Lying on a 3 mm insulating sheet over live metal, this earthed plate passes up to 500 kN of clamp to an electrolyzer's cells and leads water (3 bar, 80 °C) and hydrogen (35 bar, proof 50) in and out. From the centre of its underside, sleeved 26 mm rods pass at (±130, 0 and ±65) and (0 and ±77, ±107), and 6 mm insulating pins at (104, 60) and (−104, −45); below lie water slots 166 × 12 along x at y ±69 and a 6 mm hydrogen duct at (−101, 32.5), while a live tab leaves toward −x between the rods. Each long side, at y ±137.5, meets 24 mm water ducts at x ±38.5 and needs M10 threads at x ±100 and ±125, the −x side needs a G1/2 port, and a plate above is held by M10 screws at (±50, ±30); creepage is 6.3 mm, and 100 are needed a year.

All ducts have to find their way between the rods, and that settles this plate. It is titanium grade 2, 338 × 275 × 38 mm, which resists warm water and weighs little over half as much as steel. At 100 a year it is milled, then drilled from three edges.

Four 24 mm bores at mid-height leave 7 mm of metal above and below, and 13 mm to the nearest rod holes. They end in two galleries 28 deep over the water slots. The hydrogen port sits at y = 32.5, midway between two rods; an 8 mm drilling joins it to the duct.

Rod holes are 26.5 mm with a 1.5 mm lead-in, to find the sleeves as the plate is lowered. Round the three rods beside the tab and round both pins, the underside is bored back by 4 mm. With the 3 mm sheet, that makes at least 7 mm of creepage.

CAD program (CadQuery, mm):

```python
"""Port plate. Its drillings pass between the rods, from the side plates and the hydrogen port to the channels of the cells."""

import cadquery as cq

M10 = (10, 1.5)
G_HALF = (20.955, 1.814)  # ISO 228 G1/2
DRILL_PAST = 3  # pitches of core hole under a blind thread
ROD_X, ROD_Y = 130, 107
ROD_PITCH_X, ROD_PITCH_Y = 77, 65
END_RODS = [(side * ROD_X, k * ROD_PITCH_Y) for side in (-1, 1) for k in (-1, 0, 1)]
SIDE_RODS = [(k * ROD_PITCH_X, side * ROD_Y) for side in (-1, 1) for k in (-1, 0, 1)]
RODS = END_RODS + SIDE_RODS
ROD_HOLE, ROD_HOLE_LEAD = 26.5, 1.5  # the port plate's lead-in finds the sleeves as the head is lowered
CREEP_DEPTH = 4
CREEP_ROD_BORE = 35
CREEP_GUIDE_BORE = 15
TAB_RODS = [(x, y) for x, y in END_RODS if x < 0]
ROD_MOUTHS = [(*rod, CREEP_DEPTH if rod in TAB_RODS else 0) for rod in RODS]
WATER_HOLE, WATER_HOLES, WATER_PITCH, WATER_Y = 12, 8, 22, 69  # supply and return channels
WATER_SPAN = (WATER_HOLES - 1) * WATER_PITCH
GAS_HOLE, GAS_X, GAS_Y = 6, -101, ROD_PITCH_Y / 2  # hydrogen channel
GUIDE_HOLE = 6.2
GUIDE_ROOM_D = 8
GUIDES = [(104, 60), (-104, -45)]  # uneven, so that a layer fits one way only
HEAD_L, HEAD_W, HEAD_CORNER, HEAD_EDGE = 338, 275, 10, 0.8
PORT_PLATE_T = 38
HEAD_SCREWS = [(sx * 50, sy * 30) for sx in (-1, 1) for sy in (-1, 1)]  # they join both plates, so that the eyes lift the whole head
PORT_D, PORT_XS, GALLERY_DEPTH = 24, (-ROD_PITCH_X / 2, ROD_PITCH_X / 2), 28
GAS_DRILLING, GAS_TAP = 8, 18
GAS_SPOT_D, GAS_SPOT_DEPTH = 34, 0.3  # the wide sealing face of a G1/2 port, ISO 1179-1: it also takes a bonded seal
SIDE_SCREW_X = 125
SIDE_TAP = 19
SUNK_SCREW_XS = (-SIDE_SCREW_X, -100)
SIDE_TAP_XS = sorted(side * x for x in SUNK_SCREW_XS for side in (-1, 1))  # side plate and manifold turn end for end together


def tapped_hole(spots, thread, depth):
    """A blind thread with its core hole, at each point of the workplane."""
    d, pitch = thread
    bore = spots.circle(d / 2).extrude(-depth)
    core = spots.circle(round(d - pitch, 1) / 2).extrude(-(depth + DRILL_PAST * pitch))
    return bore.union(core)


def creepage_bores():
    """They set an earthed plate back from its insulator, round the guide pins and the rods beside the tab."""
    rod_bores = cq.Workplane("XY").pushPoints(TAB_RODS).circle(CREEP_ROD_BORE / 2).extrude(CREEP_DEPTH)
    guide_bores = cq.Workplane("XY").pushPoints(GUIDES).circle(CREEP_GUIDE_BORE / 2).extrude(CREEP_DEPTH)
    return rod_bores.union(guide_bores)


def head_plate(thickness, rod_hole):
    return (
        cq.Workplane("XY")
        .box(HEAD_L, HEAD_W, thickness, centered=(True, True, False))
        .edges("|Z")
        .chamfer(HEAD_CORNER)
        .faces("|Z")
        .edges()
        .chamfer(HEAD_EDGE)
        .cut(cq.Workplane("XY").pushPoints(RODS).circle(rod_hole / 2).extrude(thickness))
    )


level = PORT_PLATE_T / 2
plate = head_plate(PORT_PLATE_T, ROD_HOLE)

mouth = cq.Solid.makeCone(ROD_HOLE / 2 + ROD_HOLE_LEAD, ROD_HOLE / 2, ROD_HOLE_LEAD)
for position in ROD_MOUTHS:
    plate = plate.cut(cq.Workplane(obj=mouth.moved(cq.Location(cq.Vector(*position)))))

galleries = (
    cq.Workplane("XY")
    .pushPoints([(0, -WATER_Y), (0, WATER_Y)])
    .slot2D(WATER_SPAN + WATER_HOLE, WATER_HOLE)
    .extrude(GALLERY_DEPTH)
)
plate = plate.cut(galleries)

for side in (-1, 1):
    flank = cq.Plane(origin=(0, side * HEAD_W / 2, level), xDir=(1, 0, 0), normal=(0, side, 0))
    ports = (
        cq.Workplane(flank)
        .pushPoints([(x, 0) for x in PORT_XS])
        .circle(PORT_D / 2)
        .extrude(-(HEAD_W / 2 - WATER_Y))
    )
    side_taps = tapped_hole(cq.Workplane(flank).pushPoints([(x, 0) for x in SIDE_TAP_XS]), M10, SIDE_TAP)
    plate = plate.cut(ports).cut(side_taps)

gas_port = cq.Plane(origin=(-HEAD_L / 2, GAS_Y, level), xDir=(0, 1, 0), normal=(-1, 0, 0))
plate = (
    plate.cut(cq.Workplane(gas_port).circle(GAS_SPOT_D / 2).extrude(-GAS_SPOT_DEPTH))
    .cut(tapped_hole(cq.Workplane(gas_port), G_HALF, GAS_TAP))
    .cut(cq.Workplane(gas_port).circle(GAS_DRILLING / 2).extrude(-(HEAD_L / 2 + GAS_X + GAS_DRILLING / 2)))
    .cut(cq.Workplane("XY").center(GAS_X, GAS_Y).circle(GAS_HOLE / 2).extrude(level))
)

plate = (
    plate.faces(">Z")
    .workplane(origin=(0, 0, PORT_PLATE_T))
    .pushPoints(GUIDES)
    .cboreHole(GUIDE_HOLE, GUIDE_ROOM_D, level)
)
top = cq.Workplane("XY", origin=(0, 0, PORT_PLATE_T))
plate = plate.cut(tapped_hole(top.pushPoints(HEAD_SCREWS), M10, SIDE_TAP))
plate = plate.cut(creepage_bores())

result = plate
```
